Each pedal arm of a home stepper needs a soft stop under its heel end, which lands on a fixed 50 mm steel floor tube at the bottom of the stroke. The arm is a 38 mm round tube. On its underside is an M6 threaded insert whose flange is 13 mm across and stands 1.5 mm proud. At the lowest position the arm's axis is 59.7 mm from the tube's crown, measured square to the arm, and the arm slopes 7 degrees down to the heel. The stop may have to carry 1.1 kN and should land quietly, up to once a second. A foot cap standing 6 mm proud of the floor tube begins 18 mm to one side of the landing point. The yearly quantity is 60,000.

The stop has to give a little and stay quiet, so I make it of natural rubber at 85 Shore A, compression moulded. Its top is hollowed to the 38 mm arm, so it can't rock, with a 14 mm pocket round the insert's flange. It reaches 59.7 mm from the arm's axis. The end is 24 mm across with a rounded edge, which keeps it clear of the foot cap, and the body swells above that.

A hole up the middle takes an M6 screw and its 12 mm head, so no metal can meet the tube. The head bears on a 3.6 mm web. A 3 mm steel ferrule in the web's hole lets the rubber be squeezed by 0.6 mm and no more, so the screw tightens on steel. The hollow also lets the rubber bulge inward under load.

The model, in FreeCAD:

```python
"""Bumper. 85 Shore A; the screw's head squeezes the web round the ferrule."""

import math

import FreeCAD as App
import Part
from FreeCAD import Vector

arm_d = 38
bumper_drop = 59.7
rivet_flange = 1.5
ferrule_d = 9
well_floor = 3

bumper_seat = -arm_d / 2 - rivet_flange
bumper_floor = bumper_seat - well_floor

bore, web = 0.97 * ferrule_d / 2, bumper_floor - 0.6


def rounded(before, corner, after, radius):
    a = (before - corner).normalize()
    b = (after - corner).normalize()
    half = a.getAngle(b) / 2
    inward = (a + b).normalize()
    reach = radius / math.tan(half)
    middle = corner + inward * (radius / math.sin(half) - radius)
    return Part.Arc(corner + a * reach, middle, corner + b * reach)


# (radius, z) corners, with the widest corner and the outer bottom corner rounded
corners = [
    Vector(x, 0, z)
    for x, z in [
        (7, -13),
        (13, -13),
        (15.5, 16 - bumper_drop),
        (12, -bumper_drop),
        (6.5, -bumper_drop),
        (6.2, web),
        (bore, web),
        (bore, bumper_seat),
        (7, bumper_seat),
    ]
]
widest = rounded(corners[1], corners[2], corners[3], 12)
bottom = rounded(corners[2], corners[3], corners[4], 3)

outline = Part.makePolygon(
    [bottom.EndPoint] + corners[4:] + corners[:2] + [widest.StartPoint]
)
section = Part.Face(
    Part.Wire(
        outline.Edges
        + [
            widest.toShape(),
            Part.LineSegment(widest.EndPoint, bottom.StartPoint).toShape(),
            bottom.toShape(),
        ]
    )
)

arm = Part.makeCylinder(arm_d / 2, arm_d, Vector(0, -arm_d / 2, 0), Vector(0, 1, 0))

bumper = section.revolve(Vector(0, 0, 0), Vector(0, 0, 1), 360).cut(arm)

result = bumper
Part.show(result)
```
